Design the driven spur gear between a servomotor and a hollow robot reducer.

- Datum: the reducer's rear face, z = 0, positive away from the reducer.
- Reducer input: a rotating sleeve, 85.96 mm outside and 47 mm bore, ending at z = 7 mm. It has six M5 threads on a 72 mm circle.
- Mating pinion: 24 teeth, module 2, 20°, toothed from z = 4 to 22 mm, on a centre distance of 84 mm.
- Support: a 55 × 72 × 9 mm ball bearing from z = 23 to 32 mm. Its outer ring floats in the housing.
- A still or slowly turning 44 mm tube passes through the middle.
- Housing: 128 mm bore down to z = 23 mm.
- Load: 40 Nm peak at the gear, up to 800 rpm, both directions, in grease.
- 450 a year.

An 84 mm centre distance with a 24-tooth pinion of module 2 fixes 60 teeth. The tip diameter is 124 mm, which leaves 2 mm all round in the housing.

Peak tooth force is 40 / 0.060 ≈ 670 N. Over a 17 mm face that is about 670 / (17 × 2 × 0.42) ≈ 47 MPa of root bending, so wear matters more than strength. I choose 16MnCr5, turned, hobbed and case hardened, with journal and recess ground afterwards so that both run true to each other.

A recess 86 mm wide and 3 mm deep centres the gear on the sleeve. Six M5 screws clamp it, their heads sunk 5.5 mm into the back. The 47 mm bore clears the tube by 1.5 mm.

Behind the teeth a 60.1 mm shoulder touches only the bearing's inner ring. The 55 mm journal is ground 0.012 mm over size, so the ring stays tight.

A grinding wheel can't cut a sharp corner: it leaves a fillet that can hold the bearing ring off its shoulder and the sleeve off the recess's floor. So both ground diameters end in a relief groove 1 mm wide and 0.3 mm deep at that corner. Between groove and lead-in, 7.5 mm of the journal carry the ring and 1.5 mm of the recess's wall centre the sleeve.

The part in build123d (millimetres):

```python
"""Large centre gear. The reducer's rear face lies at z = -40 and z points toward the reducer, so a place h mm behind that face is at z = -40 - h."""

import math
from collections import namedtuple
from functools import cache
from types import SimpleNamespace as Sizes
from build123d import *

THREAD = {3: (0.5, 3.4, 6.5, 5.5, 3, 2.5), 4: (0.7, 4.5, 8, 7, 4, 3), 5: (0.8, 5.5, 9.5, 8.5, 5, 4), 6: (1, 6.6, 11, 10, 6, 5),
          8: (1.25, 9, 14, 13, 8, 6), 10: (1.5, 11, 18, 16, 10, 8), 12: (1.75, 13.5, 20, 18, 12, 10), 16: (2, 17.5, 26, 24, 16, 14), 20: (1.5,)}  # M20: fine, for fittings
SNUG = 0.006
LEAD_IN = 0.5
LARGE = Sizes(
    flange=214, flange_t=16, pilot=178, depth=40, case_circle=196, case_m=8, case_screw=25, bulkhead=28, dowel=8,
    output=168, face=24, floor=38, out_circle=102, out_m=12, out_n=12, out_screw=40, carrier=144, spot=126, feed=(0, -80), train="Large",
    sleeve=86, bore=47, sleeve_circle=72, sleeve_m=5, sleeve_screw=16,
    module=2, teeth=60, pinion=24, wide=17, hub=55, bearing=(55, 72, 9), seal=(44, 60, 7), shaft=19, pinion_hub=36,
    case_t=48, case_half=71, case_corner=30, ties=(92, 122), bolt_m=6, bolt_screw=55, pocket=128, frame=110,
    tube=44, tube_bore=38, tube_flange=76, tube_circle=62, comb=40, foot=(50, 14), bracket=56, leg=32, grease=(-25, 48))
SMALL = Sizes(
    flange=170, flange_t=14, pilot=140, depth=36, case_circle=156, case_m=6, case_screw=20, bulkhead=24, dowel=6,
    output=132, face=22, floor=36, out_circle=82, out_m=10, out_n=10, out_screw=35, carrier=110, spot=102, feed=(0, -62), train="Small",
    sleeve=66, bore=36, sleeve_circle=55, sleeve_m=4, sleeve_screw=16,
    module=1.5, teeth=56, pinion=28, wide=15, hub=40, bearing=(40, 52, 7), seal=(34, 46, 7), shaft=16, pinion_hub=32,
    case_t=44, case_half=54, case_corner=20, ties=(84, 84), bolt_m=5, bolt_screw=50, pocket=92, frame=80,
    tube=34, tube_bore=28, tube_flange=62, tube_circle=50, comb=30, foot=(42, 11), bracket=42, leg=26, grease=(-16, 34))
DRIVES = {"Large": LARGE, "Small": SMALL}
BACKLASH = 0.08
GEAR_RECESS = 3
GRIND_RELIEF = (1, 0.3)  # groove in which the grinding wheel runs out: width, depth
SHAFT_COLLAR = 10
for s in DRIVES.values():
    s.offset = s.module * (s.teeth + s.pinion) / 2
    s.gear_top = -s.depth - 4
    s.pocket_floor = s.gear_top - s.wide - 2
    s.back = -s.depth - s.case_t
    s.tube_ring = s.face - 5
    s.dowel_at = (s.out_circle / 2 + 8, 0)
    s.pinion_foot = s.back + SHAFT_COLLAR
    s.pinion_bore = s.module * (s.pinion + 2) + 4
    s.case_boss = 2 * s.offset + s.pinion_bore + 9
CUT = Mode.SUBTRACT


def sind(a):
    return math.sin(math.radians(a))


def cosd(a):
    return math.cos(math.radians(a))


def around(circle, count, first=0, at=(0, 0)):
    """Points on a bolt circle."""
    return [(at[0] + circle / 2 * cosd(first + 360 * k / count), at[1] + circle / 2 * sind(first + 360 * k / count)) for k in range(count)]


def under(plane, z=0):
    """The plane at height z over another, facing the other way."""
    return Plane(plane.from_local_coords((0, 0, z)), plane.x_dir, -plane.z_dir)


def profile(corners, inset=0):
    """A polygon through (x, y) or (x, y, corner radius), set in by inset."""
    points = [Vector(*c[:2]) for c in corners]
    way = math.copysign(1, sum(a.cross(b).Z for a, b in zip(points, points[1:] + points[:1])))
    moved, radii = [], []
    for k, c in enumerate(corners):
        a, b = (points[k] - points[k - 1]).normalized(), (points[(k + 1) % len(points)] - points[k]).normalized()
        moved.append(points[k] + Vector(0, 0, way).cross(a + b) * (inset / (1 + a.dot(b))))
        radii.append(max(c[2] - math.copysign(1, way * a.cross(b).Z) * inset, 3) if len(c) > 2 else 0)
    with BuildSketch() as outline:
        Polygon(*moved[::int(way)], align=None)
        for point, radius in zip(moved, radii):
            if radius:
                fillet(outline.vertices().sort_by_distance(point)[0], radius)
    return outline.sketch


def prism(plane, sketch, start, end, taper=0):
    """A sketch drawn out from start to end over its plane."""
    with BuildPart() as body:
        extrude(plane.offset(start) * sketch, end - start, taper=taper)
    return body.part


def turned(outline, plane=Plane.XY):
    """An outline of (diameter, z) revolved about a plane's normal."""
    with BuildPart() as body:
        revolve(Plane.XZ * profile([(d / 2, z) for d, z in outline]), Axis.Z)
    return body.part.transform_shape(plane.reverse_transform)


Holes = namedtuple("Holes", "plane points kind d depth bore sunk", defaults=(0, 0))


def clear(plane, points, m, depth, sunk=0):
    return Holes(plane, points, "plain", THREAD[m][1], depth, THREAD[m][2] if sunk else 0, sunk)


def drill_for(holes):
    """The drill's diameter, and how deep its full diameter goes."""
    if holes.kind == "tapped":
        return round(holes.d - THREAD[holes.d][0] + 0.001, 1), holes.depth + 2 * THREAD[holes.d][0]
    return (holes.d - 0.2, holes.depth + 0.15) if holes.kind == "reamed" else (holes.d, holes.depth)


def drilled(*groups):
    """What the drills, taps and reamers take away."""
    tools = []
    for holes in groups:
        d, deep = drill_for(holes)
        outline = [(0, 3), (holes.bore, 3), (holes.bore, -holes.sunk), (holes.d, -holes.sunk)] if holes.sunk else [(0, 1), (holes.d, 1)]
        outline += [(holes.d, -holes.depth)] + ([(d, -holes.depth), (d, -deep)] if deep > holes.depth else []) + [(0, -deep - 0.3 * d)]
        tool = turned(outline).solid()
        tools += [Location(holes.plane) * Pos(*place) * tool for place in holes.points]
    return tools


def seat(plane, steps):
    """A stepped bore of (diameter, depth) against the plane's normal, with a lead-in at its mouth."""
    outline, top = [(0, 1), (steps[0][0] + 2 * LEAD_IN + 2, 1), (steps[0][0], -LEAD_IN), (steps[0][0], -steps[0][1])], steps[0][1]
    for d, deep in steps[1:]:
        outline, top = outline + [(d + 2 * LEAD_IN, -top), (d, -top - LEAD_IN), (d, -deep)], deep
    return turned(outline + [(0, -top)], plane)


def half_tooth(module, teeth, radius, backlash=BACKLASH):
    """Half the angle of an involute tooth at a radius."""
    base = module * teeth / 2 * cosd(20)
    involute = lambda a: math.tan(a) - a
    return math.degrees((math.pi / 2 - backlash / module) / teeth + involute(math.radians(20)) - involute(math.acos(min(base / radius, 1))))


def gear_outline(module, teeth):
    root, tip = module * (teeth / 2 - 1.25), module * (teeth / 2 + 1)
    start = max(root + 0.3 * module, module * teeth / 2 * cosd(20))
    flank = [(r, half_tooth(module, teeth, r)) for r in (start + (tip - start) * k / 4 for k in range(5))]
    foot = flank[0][1] + math.degrees(0.15 * module / root)
    with BuildSketch() as outline:
        with BuildLine():
            for k in range(teeth):
                at = lambda r, a: (r * cosd(a + 360 * k / teeth), r * sind(a + 360 * k / teeth))
                Spline(at(root, -foot), *(at(r, -a) for r, a in flank))
                Line(at(tip, -flank[-1][1]), at(tip, flank[-1][1]))
                Spline(*(at(r, a) for r, a in flank[::-1]), at(root, foot))
                Line(at(root, foot), at(root, 360 / teeth - foot))
        make_face()
    return outline.sketch


def gear_hub(s):
    """The centre gear's shoulder, relief groove and bearing journal, from its toothed part down."""
    end, shoulder = s.pocket_floor - s.bearing[2], s.hub + 0.3 * (s.bearing[1] - s.hub)
    journal, (wide, deep) = s.hub + 2 * SNUG, GRIND_RELIEF
    return [(round(shoulder, 1), s.gear_top - s.wide), (round(shoulder, 1), s.pocket_floor), (journal - 2 * deep, s.pocket_floor), (journal - 2 * deep, s.pocket_floor - wide),
            (journal, s.pocket_floor - wide), (journal, end + LEAD_IN), (s.hub - 2 * LEAD_IN, end)]


def recess_relief(s):
    """The relief groove in the recess's wall, at its floor."""
    wide, deep = GRIND_RELIEF
    d = s.sleeve + 2 * deep
    return turned([(0, -GEAR_RECESS), (d, -GEAR_RECESS), (d, wide - GEAR_RECESS), (0, wide - GEAR_RECESS)], Plane.XY.offset(s.gear_top))


def gear_holes(s):
    return clear(under(Plane.XY, s.gear_top - s.wide), around(s.sleeve_circle, 6), s.sleeve_m, s.wide, s.sleeve_m + 0.5)


@cache
def centre_gear(size):
    s = DRIVES[size]
    with BuildPart() as wheel:
        add(prism(Plane.XY, gear_outline(s.module, s.teeth), s.gear_top - s.wide, s.gear_top))
        add(turned([(0, s.gear_top - s.wide), *gear_hub(s), (0, gear_hub(s)[-1][1])]))
        add(seat(Plane.XY.offset(s.gear_top), [(s.sleeve, GEAR_RECESS), (s.bore, 40)]), mode=CUT)
        add(recess_relief(s), mode=CUT)
        add(drilled(gear_holes(s)), mode=CUT)
    return wheel.part


result = centre_gear('Large')
```
